Behind a floor scrubber, this beam holds two rubber blades, 3 mm thick in front and 4 mm at the rear, both standing 51.5 mm high on the floor, so that they wipe at least 680 mm and lead the water to one suction hose. Taking the hose's axis on the centreline as datum, the parts above sit 62 mm over the floor: two M8 knobs 10 mm ahead and 94 mm to each side, roller brackets with M6 and M8 threads 52.5 and 36 mm ahead at 215 mm, and bumper wheels on M8 screws, with 13 mm of thread, 138 mm ahead at 364 mm; the hose's cuff, 36 mm in bore, starts 70 mm up. A tip may catch with 620 N, dirty water and detergent are always present, and 1,500 are needed a year.

The beam is duct, blade holder and bumper carrier in one, which suits a gravity die casting in A356, painted against the detergent.

Both faces bow to the rear, so water runs to the middle as the machine advances. The front radius is 607 mm and the rear 518 mm. The space between the blades therefore narrows from 52 mm at the hose to about 20 mm at the ends, 380 mm out.

Underneath is an open channel with walls of 7 to 9 mm, enough for M6 blade screws, under a 6 mm roof. A lip overhangs the blades' tops, and the mould parts beneath it. The last 45 mm at each end stay solid for the bumper's thread, 16 mm deep.

A 620 N catch at a tip, 270 mm from the knob, gives 167 N m. Over a section modulus of about 11,000 mm³ that is 15 MPa. The tapered hose spigot is cast on and rises to 100 mm.

The model, in CadQuery:

```python
"""Squeegee beam. x runs to the rear, with the hose's axis at x = 504, y = 0; z is the height over the floor."""

import math
import cadquery as cq


def sin(degrees):
    return math.sin(math.radians(degrees))


def cos(degrees):
    return math.cos(math.radians(degrees))


def tan(degrees):
    return math.tan(math.radians(degrees))


SIDES = (-1, 1)  # left, right
PIPE_D = 38
FRONT_SEAT, REAR_SEAT = (-129, 607), (12, 518)  # x of the centre, radius
BEAM_Y, BEAM_Z, BEAM_TOP, BEAM_WALL, BEAM_LIP, BEAM_DRAFT = 380, (22, 52), 58, 8, 5, 1
BOSS_Z, BOSS_D = 62, 20
SPIGOT_X, SPIGOT_TOP = 504, 100
MOUNT_AT = (494, 94)
TIP_AT = (366, 364)
ROLLER_FOOT = (468, 215)
ROLLER_SCREW_X = 451.5
FRONT_SCREWS, REAR_SCREWS, BLADE_SCREW_Z = (-28, -16, -5, 5, 16, 28), (-36, -19, -6, 6, 19, 36), 37


def cone(x, r0, r1, z0, z1):
    """A cone on a vertical axis at y = 0, r0 at z0 and r1 at z1."""
    (z0, r0), (z1, r1) = sorted([(z0, r0), (z1, r1)])
    return cq.Workplane(obj=cq.Solid.makeCone(r0, r1, z1 - z0, cq.Vector(x, 0, z0), cq.Vector(0, 0, 1)))


def bores(points, d, depth):
    """Tools for holes that start just above the bosses and go down."""
    return cq.Workplane("XY", origin=(0, 0, BOSS_Z + 1)).pushPoints(points).circle(d / 2).extrude(-(depth + 1))


def blind(d, depth):
    """A tapped hole, with its tap drill three pitches deeper."""
    pitch = {6: 1, 8: 1.25}[d]
    r, floor = (d - pitch) / 2, -depth - 3 * pitch
    return (
        cq.Workplane("XZ")
        .polyline([(0, floor - r * tan(31)), (r, floor), (r, -depth), (d / 2, -depth), (d / 2, 2), (0, 2)])
        .close()
        .revolve(360, (0, 0, 0), (0, 1, 0))
    )


def seat_bores(seat, angles, d, depth):
    """Tools for holes round a blade's seat, that start just off it and go into the beam."""
    way = 1 if seat is REAR_SEAT else -1
    r = seat[1] + way
    return [
        cq.Solid.makeCylinder(
            d / 2,
            depth + 1,
            cq.Vector(seat[0] + r * cos(a), r * sin(a), BLADE_SCREW_Z),
            cq.Vector(-way * cos(a), -way * sin(a), 0),
        )
        for a in angles
    ]


def crescent(grow, half_width, z0, z1):
    """The room between the two seats, grown by so much at z1, and drafted toward z0."""
    lean = abs(z1 - z0) * tan(BEAM_DRAFT) * grow[1]
    # half a turn keeps the cones' seams off the beam
    rear, front = [
        cone(x, r + way * (grow[0] - lean), r + way * grow[0], z0, z1).rotate((x, 0, 0), (x, 0, 1), 180)
        for (x, r), way in ((REAR_SEAT, 1), (FRONT_SEAT, -1))
    ]
    ends = (
        cq.Workplane("YZ", origin=(200, 0, 0))
        .polyline([(lean - half_width, z0), (half_width - lean, z0), (half_width, z1), (-half_width, z1)])
        .close()
        .extrude(400)
    )
    return rear.intersect(ends).cut(front)


BEAM_PADS = [(x, s * y) for x, y in (MOUNT_AT, TIP_AT) for s in SIDES]


def beam_casting():
    low, high = BEAM_Z
    beam = crescent((BEAM_LIP, 1), BEAM_Y + 3, BEAM_TOP, high)
    beam = beam.union(crescent((0.2, 1), BEAM_Y, low, high))
    channel = crescent((-BEAM_WALL - 0.5, -2), BEAM_Y - 45, low, high)
    beam = beam.cut(channel.faces(">Z").edges().fillet(1.5))

    top = cq.Plane(origin=(0, 0, BEAM_TOP))
    pads = cq.Workplane(top).pushPoints(BEAM_PADS).circle(BOSS_D / 2).extrude(BOSS_Z - BEAM_TOP, taper=5)
    feet = (
        cq.Workplane(top)
        .pushPoints([((ROLLER_SCREW_X + ROLLER_FOOT[0]) / 2, s * ROLLER_FOOT[1]) for s in SIDES])
        .slot2D(ROLLER_FOOT[0] - ROLLER_SCREW_X + BOSS_D - 4, BOSS_D - 4)
        .extrude(BOSS_Z - BEAM_TOP, taper=5)
    )
    beam = beam.union(pads).union(feet)

    # the hose's cuff, 36 in bore, stretches onto it
    beam = beam.union(cone(SPIGOT_X, PIPE_D / 2 + 0.4, PIPE_D / 2 - 0.4, BEAM_TOP, SPIGOT_TOP))
    return beam.cut(cone(SPIGOT_X, 14, 14.8, high, SPIGOT_TOP))


KNOB_HOLES = [(x, s * y) for x, y in (MOUNT_AT, ROLLER_FOOT) for s in SIDES]
ROLLER_SCREWS = [(ROLLER_SCREW_X, s * ROLLER_FOOT[1]) for s in SIDES]
TIP_THREAD = 16

beam = beam_casting().cut(bores(KNOB_HOLES, 8, 11)).cut(bores(ROLLER_SCREWS, 6, 11))
for seat, angles in ((FRONT_SEAT, FRONT_SCREWS), (REAR_SEAT, REAR_SCREWS)):
    for tool in seat_bores(seat, angles, 6, BEAM_WALL + 1):
        beam = beam.cut(cq.Workplane(obj=tool))
for s in SIDES:
    beam = beam.cut(blind(8, TIP_THREAD).translate((TIP_AT[0], s * TIP_AT[1], BOSS_Z)))

result = beam
```
